We need 2,500 a year of the cap that closes the back of a small stepper motor, carries its rear bearing and covers the wiring. Measured rearward from the stator's end face, a 608 bearing (22 mm outside) lies from 0.5 to 7.5 mm and must slide, with a wave washer and shim of 1.5 mm together behind it pushing with 30 N; the stator is 56.4 mm square with notched corners and a 35.5 mm bore that must centre the cap, and four M3 screws arrive at ±16.3, ±25 mm and reach 6.1 mm deep. An insulating cup of 52.1 mm outside (50 mm from 6.1 mm rearward), 37.6 mm inside and 8.9 mm high needs cover, and at the top a grommet 8.3 mm wide leads the wires out under a plastic tongue that the cap must press down to 6.8 mm.

The cap is a thin shell round a ring-shaped room, with only a few faces that must be true. That suits die casting in A380, with 1.5° of draft outside and 3° in the room. The room is 53.2 mm wide and 9.2 mm deep, so the insulating cup clears its floor by 0.3 mm.

Machining in one clamping keeps the important faces in line. A boss of 35.47 mm enters the stator's bore by 1.5 mm and centres the cap. Inside it, the bearing seat is 22.01 mm, so the outer ring can slide under its washer, and its floor lies at 9.0 mm, which is 7.5 plus the washer and shim. The four M3 threads run right through.

The wire notch is cast. It narrows from 9.2 to 8.5 mm as it deepens, so it leaves the die, and its floor at 6.8 mm presses the tongue. A channel 0.4 mm deep runs on behind it.

The model, in build123d:

```python
"""Rear cap."""

import math
from build123d import *

LEAD_IN = 0.3  # chamfer on bores, spigots and the mouths of holes
DRILL_ANGLE = 118
M3 = 3
SEAT_FIT = 0.01  # bearing seats: so much tight where the outer ring is fixed, so much loose where it slides under a wave washer
MOTOR_SQ = 56.4
MOTOR_NOTCH = 19.2  # from the axis to the walls of the corner notches
MOTOR_NOTCH_R = 4.4
MOTOR_BEVEL, MOTOR_BEVEL_R = 2, 1.2
REAR_CAP_L, FRONT_CAP_L = 12.5, 9
CAP_DRAFT, CORE_DRAFT, CAP_FILLET, CAP_EDGE_R = 1.5, 3, 0.8, 0.6
REAR_ROOM_D, REAR_ROOM_DEPTH = 53.2, 9.2
BOSS_D, BOSS_H, BOSS_PLAY = 36.2, 1.5, 0.03  # the bearing boss centres the cap in the stator's bore
SEAT_RELIEF_D, SEAT_RELIEF_H, CAP_HOLE = 17, 0.6, 8.5
TIE_X = 16.3
TIE_Y = 25
TIE_HOLES = [(sx * TIE_X, sy * TIE_Y) for sx, sy in ((1, 1), (-1, 1), (-1, -1), (1, -1))]
GROMMET_W, GROMMET_L = 8.5, 6.8
CHANNEL_W, CHANNEL_DEPTH = 9.5, 0.4
SHEET = 0.5
STATOR_SHEETS = 65
STACK_L = STATOR_SHEETS * SHEET
STATOR_BORE = 35.5
WAVE = WAVE_OD, WAVE_ID, WAVE_T, WAVE_H = 21.6, 17.8, 0.3, 1.2  # as fitted; 2.06 high when free, which gives 30 N of preload
WAVE_SHIM_T = 0.3  # picked from 0.1 to 0.5 by the stator's gauged length, which keeps the preload within 2 N
CASE_SQ = 60
MOTOR_BEARING = MOTOR_BORE, MOTOR_SEAT, MOTOR_BEARING_W = 8, 22, 7  # 608
X_STACK_FRONT = -FRONT_CAP_L
X_STACK_REAR = X_STACK_FRONT - STACK_L
X_REAR_BEARING = X_STACK_REAR - 0.5 - MOTOR_BEARING_W
REAR_SEAT_FLOOR = X_STACK_REAR - X_REAR_BEARING + WAVE_H + WAVE_SHIM_T


def slope(degrees):
    return math.tan(math.radians(degrees))


def turned(*points):
    """A half section from (diameter, z) points, to be revolved about z."""
    with BuildSketch(Plane.XZ) as section:
        Polygon(*[(d / 2, z) for d, z in points], align=None)
    return section.sketch


def drilled(d, depth, drill=None, drill_depth=None):
    """A hole along -z with a chamfered mouth. If blind, it ends in the point of its drill, which runs on past a tap or reamer."""
    points = [(0, 0), (d + 2 * LEAD_IN, 0), (d, -LEAD_IN), (d, -depth)]
    if drill:
        points += [(drill, -depth), (drill, -drill_depth)] if drill < d else []
        points += [(0, points[-1][1] - drill / 2 / slope(DRILL_ANGLE / 2))]
    else:
        points += [(0, -depth)]
    with BuildPart() as hole:
        revolve(turned(*points), Axis.Z)
    return hole.part


def underneath(points, z):
    return [Location((x, y, z), (180, 0, 0)) for x, y in points]


def corner_notches(wall, radius):
    """The four corner notches that let a key reach the flange screws."""
    with BuildSketch() as notches:
        with GridLocations(2 * wall + CASE_SQ / 2, 2 * wall + CASE_SQ / 2, 2, 2):
            RectangleRounded(CASE_SQ / 2, CASE_SQ / 2, radius)
    return notches.sketch


def motor_outline():
    with BuildSketch() as outline:
        Rectangle(MOTOR_SQ, MOTOR_SQ)
        add(corner_notches(MOTOR_NOTCH, MOTOR_NOTCH_R), mode=Mode.SUBTRACT)
        chamfer([v for v in outline.vertices() if max(abs(v.X), abs(v.Y)) > MOTOR_SQ / 2 - 0.01], MOTOR_BEVEL)
        fillet([v for v in outline.vertices() if max(abs(v.X), abs(v.Y)) > MOTOR_SQ / 2 - MOTOR_BEVEL - 0.01], MOTOR_BEVEL_R)
    return outline.sketch


def drafted_outline(wide_at, narrow_at):
    """The motor's outline between two heights, with the die's draft."""
    with BuildPart() as body:
        with BuildSketch(Plane.XY.offset(wide_at)):
            add(motor_outline())
        with BuildSketch(Plane.XY.offset(narrow_at)):
            add(motor_outline())
            offset(amount=-abs(narrow_at - wide_at) * slope(CAP_DRAFT))
        loft(ruled=True)
    return body.part


def winding_room(d, depth):
    """The ring-shaped room in a cap, between its wall and its bearing boss."""
    lean = 2 * depth * slope(CORE_DRAFT)
    with BuildPart() as room:
        revolve(turned((BOSS_D, 0), (d, 0), (d - lean, depth), (BOSS_D + lean, depth)), Axis.Z)
        fillet(room.edges().group_by(Axis.Z)[-1], CAP_FILLET)
    return room.part


def cap_pilot():
    d = STATOR_BORE - BOSS_PLAY
    return turned((0, 0), (d, 0), (d, LEAD_IN - BOSS_H), (d - 2 * LEAD_IN, -BOSS_H), (0, -BOSS_H))


def cap_bore(floor, end):
    """Seat for a 608 bearing; the shim behind its wave washer lies on the floor."""
    seat = MOTOR_SEAT + SEAT_FIT
    return turned((0, -BOSS_H), (seat + 2 * LEAD_IN, -BOSS_H), (seat, LEAD_IN - BOSS_H), (seat, floor), (SEAT_RELIEF_D, floor),
                  (SEAT_RELIEF_D, floor + SEAT_RELIEF_H), (CAP_HOLE, floor + SEAT_RELIEF_H), (CAP_HOLE, end), (0, end))


def rear_cap_outside():
    """z = 0 lies on the stack. A shallow channel runs back from the grommet."""
    with BuildPart() as outside:
        add(drafted_outline(0, REAR_CAP_L))
        fillet(outside.edges().group_by(Axis.Z)[-1], CAP_EDGE_R)
        with BuildSketch(Plane.XZ.offset(CHANNEL_DEPTH - MOTOR_SQ / 2).rotated((CAP_DRAFT, 0, 0))):
            with Locations((0, REAR_CAP_L + 1)):
                Trapezoid(CHANNEL_W, REAR_CAP_L + 1 - GROMMET_L + CHANNEL_DEPTH, 90 - CAP_DRAFT, rotation=180, align=(Align.CENTER, Align.MIN))
        extrude(amount=-2, mode=Mode.SUBTRACT)
    return outside.part


def rear_cap_shell():
    """The faces of the rear cap that stay as cast."""
    with BuildPart() as shell:
        add(rear_cap_outside())
        add(winding_room(REAR_ROOM_D, REAR_ROOM_DEPTH), mode=Mode.SUBTRACT)
        with BuildSketch(Plane.XZ.offset(-MOTOR_SQ / 2)):  # notch for the grommet
            Trapezoid(GROMMET_W + 2 * GROMMET_L * slope(CORE_DRAFT), GROMMET_L, 90 - CORE_DRAFT, align=(Align.CENTER, Align.MIN))
        extrude(amount=4, mode=Mode.SUBTRACT)
    return shell.part


with BuildPart() as cap:
    add(rear_cap_shell())
    revolve(cap_pilot(), Axis.Z)
    revolve(cap_bore(REAR_SEAT_FLOOR, REAR_CAP_L), Axis.Z, mode=Mode.SUBTRACT)
    with Locations(underneath(TIE_HOLES, 0)):
        add(drilled(M3, REAR_CAP_L), mode=Mode.SUBTRACT)

result = cap.part
```
